At 20,000 a year, this part closes the gear room of a model helicopter servo that works outdoors, holds the upper ends of its shafts and fixes the servo to its frame by M2.5 screws in rubber grommets, on 49 x 10 mm centres. Measured from the centre of the servo's underside, z up and y toward the lead, it sits at z = 24.5 on a 20 x 40 mm case, level with the frame's face, takes four 2 mm screws from below at x = ±7.65, y = ±17.65, and covers a deck rim of 17.54 x 37.54 mm that rises to z = 26 and gears that fill the room to z = 33.55, the widest 17.1 mm across. It carries a 13 x 3.5 mm bearing at y = 9.75 from z = 33.7 with up to 320 N, an O-ring of 0.8 mm cord on the 6 mm shaft above it, and two 5 x 2.6 mm bushes at y = -1 and -10 from z = 33.6 with up to 215 N, and must stay below z = 39.5, where the arm swings.

The seats must hold the gear centres in damp air, so the material is PBT-GF30, which takes up hardly any water. The cover is injection moulded, and its seats are then milled in one set-up, because the mould alone holds only 0.1 mm.

- Every seat narrows upward, so all are cut from below. The bearing goes in 0.04 mm tight and shuts in the O-ring, whose 7.3 mm groove squeezes the cord by 19%.
- A 9 mm relief keeps the cover off the bearing's inner ring.
- Two round steps, to z = 38 and 39, roof the bearing and the O-ring, which stand higher than the 37 mm hump.
- Bosses with 1.1 mm walls hold the bearing and bushes. Ribs 0.9 mm thick brace them to each other and to the walls.
- The tabs are 2.5 mm thick, ribbed, with 4.3 mm holes open to their ends.
- Pilot holes of 1.7 mm let the case screws cut their own thread.

The part in build123d (millimetres):

```python
"""Top cover."""

import functools
import math
from collections import namedtuple
from build123d import *

WIDTH, LENGTH, HEIGHT = 20, 40, 39
SEAM_Z = 24.5
DRAFT = 0.6
ROOT_R = 0.3  # inside corners of the mouldings
Teeth = namedtuple("Teeth", "module count shift thinned")
PINION_2, WHEEL_3 = Teeth(0.4, 10, 0.4, 0.01), Teeth(0.4, 35, -0.4, 0.02)
PINION_3, WHEEL_4 = Teeth(0.5, 10, 0.4, 0.01), Teeth(0.5, 33, -0.4, 0.01)


def centres(a, b):
    return a.module * (a.count + b.count) / 2


def tip_d(teeth):
    return teeth.module * (teeth.count + 2 + 2 * teeth.shift)


OUT_Y = 9.75
CENTRE_Y = OUT_Y - centres(PINION_3, WHEEL_4)
SHORT_Y = CENTRE_Y - centres(PINION_2, WHEEL_3)
END_PLAY = 0.05
TIP_ROOM = 0.25
FACE_1 = 1
FACE_3 = 2.5
PINION_1_H = 1.95
PINION_3_H = 4.7
STUB_PROUD = 0.1  # the third pinion's stub is gear 3's upper thrust face
BUSH_D = 5
BUSH_H = 2.6
BUSH_PRESS = 0.04
BUSH_PROUD = 0.1
DECK_Z = 21.2
DECK_FLOOR = 1.4
DECK_TOP = 26
REBATE_W, REBATE_L, REBATE_CUT, REBATE_R = 17.6, 37.6, 4.9, 1.8  # eight-sided seat of the deck
DECK_NIP = 0.03
REBATE_EDGE = 0.2
CENTRE_BOSS_H = 0.6
FLOOR_Z = DECK_Z + DECK_FLOOR
WHEEL_1_Z = FLOOR_Z + CENTRE_BOSS_H + END_PLAY
PINION_3_Z = WHEEL_1_Z + FACE_1 + PINION_1_H + END_PLAY
WHEEL_3_Z = PINION_3_Z + PINION_3_H
BUSH_Z = WHEEL_3_Z + FACE_3 + STUB_PROUD + END_PLAY
Bearing = namedtuple("Bearing", "bore outside width race")
UPPER = Bearing(6, 13, 3.5, 1)
UPPER_Z = BUSH_Z + BUSH_PROUD
COVER_GRIP = 0.04
RELIEF_D, RELIEF = 9, 0.15  # keeps the cover off the upper bearing's inner ring
SEAL_GROOVE_D = 7.3
SEAL_GROOVE_H = 1.15
COVER_CORNER, COVER_EDGE = 1.9, 1.2
LEDGE_Z, HUMP_Z, HUMP_BLEND = 31.5, 37, 0.8
HUMP_END, HUMP_KNEE_Z, FACET_KNEE_Z = -16.5, 33, 33.7  # where the end slope and the side facets meet the upright walls
CROWN_END, CROWN_HALF, FACET_START = -13.5, 7, 6  # the flat top narrows from FACET_START to CROWN_END
STEP_1_D, STEP_1_Z, STEP_2_D, STEP_EDGE, STEP_BLEND = 14.6, 38, 11.4, 0.35, 0.3
SHAFT_HOLE = 6.2
TAB_SPAN, TAB_T, TAB_CORNER, TAB_BLEND = 53.6, 2.5, 2, 0.4
MOUNT_W, MOUNT_L, MOUNT_D, MOUNT_SLOT = 10, 49, 4.3, 2.2  # standard servo mounting, 49 x 10
RIB_T, RIB_H, RIB_END, RIB_EDGE = 1.2, 3.2, 26.2, 0.3
COVER_WALL, CORE_WALL = 1.25, 1.7
MOTOR_END_R = 8  # gear room round the short pin
BOSS_WALL, BRACE_T, SEAT_MOUTH = 1.1, 0.9, 0.2  # bosses of the bearing and the bushes, the ribs that brace them, and their lead-in
SCREW_W = 15.3
SCREW_L = 35.3
CASE_PILOT = 1.7
CASE_PILOT_Z = 30.4


def level(z):
    return Plane.XY.offset(z)


def at_level(builder, z):
    """The edges that lie at height z."""
    return builder.edges().filter_by_position(Axis.Z, z - 0.001, z + 0.001)


def root_edges(builder, z):
    """The edges round whatever stands on the face at height z."""
    return [edge for face in builder.faces().filter_by(Plane.XY).filter_by_position(Axis.Z, z - 0.001, z + 0.001) for wire in face.inner_wires() for edge in wire.edges()]


def screw_places():
    return [(sx * SCREW_W / 2, sy * SCREW_L / 2) for sx in (-1, 1) for sy in (-1, 1)]


def octagon(width, length, cut, radius=0):
    """A rectangle with its corners cut off at 45 degrees."""
    with BuildSketch(mode=Mode.PRIVATE) as outline:
        Rectangle(width, length)
        chamfer(outline.vertices(), cut)
        if radius:
            fillet(outline.vertices(), radius)
    return outline.sketch


def rebate_cut(width):
    """The corners of a narrower seat lie on the same diagonals."""
    return REBATE_CUT - (REBATE_W - width) / 2


def rebate(inset=0, width=REBATE_W):
    """The deck's seat, or an outline parallel to it."""
    return octagon(width - 2 * inset, REBATE_L - 2 * inset, rebate_cut(width) - inset * (2 - math.sqrt(2)), REBATE_R - inset)


def turned(points):
    """The solid that a list of (radius, z) makes about the z axis."""
    with BuildPart(mode=Mode.PRIVATE) as solid:
        with BuildSketch(Plane.XZ):
            Polygon(*points, align=None)
        revolve(axis=Axis.Z)
    return solid.part


def slopes(inset=0):
    """The hump's end slope and its two side facets, with their normals pointing out."""
    side = WIDTH / 2 - 0.1
    planes = [Plane((0, CROWN_END, HUMP_Z), z_dir=(0, HUMP_KNEE_Z - HUMP_Z, CROWN_END - HUMP_END))]
    for s in (1, -1):
        a, b, c = Vector(s * side, FACET_START, HUMP_Z), Vector(s * CROWN_HALF, CROWN_END, HUMP_Z), Vector(s * side, HUMP_END, FACET_KNEE_Z)
        planes.append(Plane(a, z_dir=(b - a).cross(c - a) * s))
    return [plane.offset(-inset) for plane in planes]


@functools.cache
def cover_skin():
    """The top cover's outside, as one solid."""
    half = WIDTH / 2
    with BuildPart(mode=Mode.PRIVATE) as hump:
        with BuildSketch(level(SEAM_Z)):
            with BuildLine():
                Polyline((-half, OUT_Y), (-half, HUMP_END), (half, HUMP_END), (half, OUT_Y))
                ThreePointArc((half, OUT_Y), (0, OUT_Y + half), (-half, OUT_Y))
            make_face()
        extrude(amount=HUMP_Z - SEAM_Z, taper=DRAFT)
        for plane in slopes():
            split(bisect_by=plane, keep=Keep.BOTTOM)
        fillet([e for e in hump.edges() if e.center().Z > SEAM_Z + 1 and abs(e.center().Y - OUT_Y) > 0.01], COVER_EDGE)
        for diameter, foot, top in ((STEP_1_D, HUMP_Z, STEP_1_Z), (STEP_2_D, STEP_1_Z, HEIGHT)):
            with BuildSketch(level(foot)), Locations((0, OUT_Y)):
                Circle(diameter / 2)
            extrude(amount=top - foot, taper=DRAFT)
            fillet(hump.edges().group_by(Axis.Z)[-1], STEP_EDGE)
            fillet(root_edges(hump, foot), STEP_BLEND)
    with BuildPart(mode=Mode.PRIVATE) as skin:
        with BuildSketch(level(SEAM_Z)):
            RectangleRounded(WIDTH, LENGTH, COVER_CORNER)
        extrude(amount=LEDGE_Z - SEAM_Z, taper=DRAFT)
        fillet(skin.edges().group_by(Axis.Z)[-1], COVER_EDGE)
        # mounting tabs, blended into the body and trimmed to its sides
        with BuildSketch(level(SEAM_Z)):
            Rectangle(2 * WIDTH, 2 * LENGTH)
        extrude(amount=TAB_T)
        fillet(root_edges(skin, SEAM_Z + TAB_T), TAB_BLEND)
        with BuildSketch(level(SEAM_Z)):
            RectangleRounded(WIDTH, TAB_SPAN, TAB_CORNER)
            with GridLocations(MOUNT_W, MOUNT_L, 2, 2):
                Circle(MOUNT_D / 2, mode=Mode.SUBTRACT)
            with GridLocations(MOUNT_W, TAB_SPAN, 2, 2):
                Rectangle(MOUNT_SLOT, TAB_SPAN - MOUNT_L, mode=Mode.SUBTRACT)
        extrude(amount=LEDGE_Z - SEAM_Z + 1, taper=DRAFT, mode=Mode.INTERSECT)
        # the hump blends into both ledges; one half is blended and mirrored
        add(hump.part)
        split(bisect_by=Plane.YZ, keep=Keep.BOTTOM)
        on_ledge = at_level(skin, LEDGE_Z)
        fillet([e for e in on_ledge.filter_by(Axis.X) if abs(e.center().Y - HUMP_END) < 0.2] + [e for e in on_ledge.filter_by(GeomType.CIRCLE) if e.radius > COVER_CORNER], HUMP_BLEND)
        mirror(about=Plane.YZ)
        # a rib on each tab
        for s in (1, -1):
            with BuildPart() as rib:
                with BuildSketch(level(SEAM_Z + TAB_T - RIB_EDGE)), Locations((0, s * (RIB_END + LENGTH / 2) / 2)):
                    Rectangle(RIB_T, RIB_END - LENGTH / 2 + 2)
                extrude(amount=RIB_H + RIB_EDGE, taper=DRAFT)
                split(bisect_by=Plane((0, s * RIB_END, SEAM_Z + TAB_T), z_dir=(0, s * RIB_H, RIB_END - LENGTH / 2 - 0.3)), keep=Keep.BOTTOM)
                fillet([e for e in rib.edges() if e.center().Z > SEAM_Z + TAB_T and abs(e.center().X) > RIB_EDGE and abs(e.center().Y) > LENGTH / 2 - 0.9], RIB_EDGE)
    return skin.part


def seat_mouth(radius, stock):
    """The moulded lead-in of a seat in the top cover, as (radius, z) from the axis."""
    return [(0, UPPER_Z), (radius + SEAT_MOUTH, UPPER_Z), (radius - stock, UPPER_Z + 2 * (SEAT_MOUTH + stock))]


@functools.cache
def cover_room(stock=0):
    """All that is hollow in the top cover. Its seats are moulded with stock and milled in one set-up."""
    roof = HUMP_Z - COVER_WALL
    with BuildPart(mode=Mode.PRIVATE) as room:
        radius = tip_d(WHEEL_4) / 2 + TIP_ROOM + 0.05
        lean = math.asin((radius - MOTOR_END_R) / (OUT_Y - SHORT_Y))
        wide, narrow = [Vector(0, y) + Vector(math.cos(lean), -math.sin(lean)) * r for y, r in ((OUT_Y, radius), (SHORT_Y, MOTOR_END_R))]
        with BuildSketch(level(SEAM_Z)):
            with BuildLine():
                Line(narrow, wide)
                ThreePointArc(wide, (0, OUT_Y + radius), (-wide.X, wide.Y))
                Line((-wide.X, wide.Y), (-narrow.X, narrow.Y))
                ThreePointArc((-narrow.X, narrow.Y), (0, SHORT_Y - MOTOR_END_R), narrow)
            make_face()
        extrude(amount=roof - SEAM_Z, taper=DRAFT)
        for plane in slopes(COVER_WALL):
            split(bisect_by=plane, keep=Keep.BOTTOM)
        fillet([e for e in room.edges() if e.start_point().Z > DECK_TOP + 1 and e.end_point().Z > DECK_TOP + 1], ROOT_R)
        # the hump's square corners are cored out
        with BuildPart():
            with BuildSketch(level(SEAM_Z)), Locations((0, HUMP_END + COVER_WALL)):
                RectangleRounded(WIDTH - 2 * CORE_WALL, 8, 2, align=(Align.CENTER, Align.MIN))
            extrude(amount=roof - SEAM_Z - ROOT_R, taper=DRAFT)
            for plane in slopes(COVER_WALL + ROOT_R):
                split(bisect_by=plane, keep=Keep.BOTTOM)
        # under the ledge
        with BuildSketch(level(roof)), Locations((0, HUMP_END + COVER_WALL + 0.1)):
            Rectangle(WIDTH, WIDTH, align=(Align.CENTER, Align.MAX))
        extrude(amount=LEDGE_Z - COVER_WALL - roof, taper=DRAFT, mode=Mode.SUBTRACT)
        # bosses for the bearing and the two bushes, braced to each other and to the walls
        with BuildSketch(level(roof)):
            for y, seat in ((OUT_Y, UPPER.outside), (CENTRE_Y, BUSH_D), (SHORT_Y, BUSH_D)):
                with Locations((0, y)):
                    Circle(seat / 2 + BOSS_WALL)
                    Rectangle(WIDTH, BRACE_T)
            Rectangle(BRACE_T, LENGTH)
        extrude(amount=UPPER_Z - roof, taper=DRAFT, mode=Mode.SUBTRACT)
        # seats of the bushes, the bearing and the O-ring
        bush, floor = (BUSH_D - BUSH_PRESS) / 2, BUSH_Z + BUSH_H - stock
        with Locations((0, CENTRE_Y), (0, SHORT_Y)):
            add(turned([*seat_mouth(bush, stock), (bush - stock, floor), (0, floor)]))
        seat, relief, groove, hole = (UPPER.outside - COVER_GRIP) / 2, RELIEF_D / 2 - stock, SEAL_GROOVE_D / 2 - stock, SHAFT_HOLE / 2
        shoulder, top, lip = (UPPER_Z + UPPER.width + above - stock for above in (0, RELIEF, SEAL_GROOVE_H))
        with Locations((0, OUT_Y)):
            add(turned([*seat_mouth(seat, stock), (seat - stock, shoulder), (relief, shoulder), (relief, top), (groove, top),
                        (groove, lip), (hole, lip), (hole, HEIGHT), (0, HEIGHT)]))
        # the deck's rim goes in here
        with BuildSketch(level(SEAM_Z)):
            add(rebate(stock))
        extrude(amount=DECK_TOP - DECK_NIP - stock - SEAM_Z)
        if not stock:
            with BuildSketch(level(SEAM_Z)):
                add(rebate(-REBATE_EDGE))
            extrude(amount=REBATE_EDGE, taper=45)
        with BuildSketch(level(SEAM_Z)), Locations(*screw_places()):
            Circle(CASE_PILOT / 2)
        extrude(amount=CASE_PILOT_Z - SEAM_Z, taper=DRAFT / 2)
    return room.part


with BuildPart() as cover:
    add(cover_skin())
    add(cover_room(), mode=Mode.SUBTRACT)

result = cover.part
```
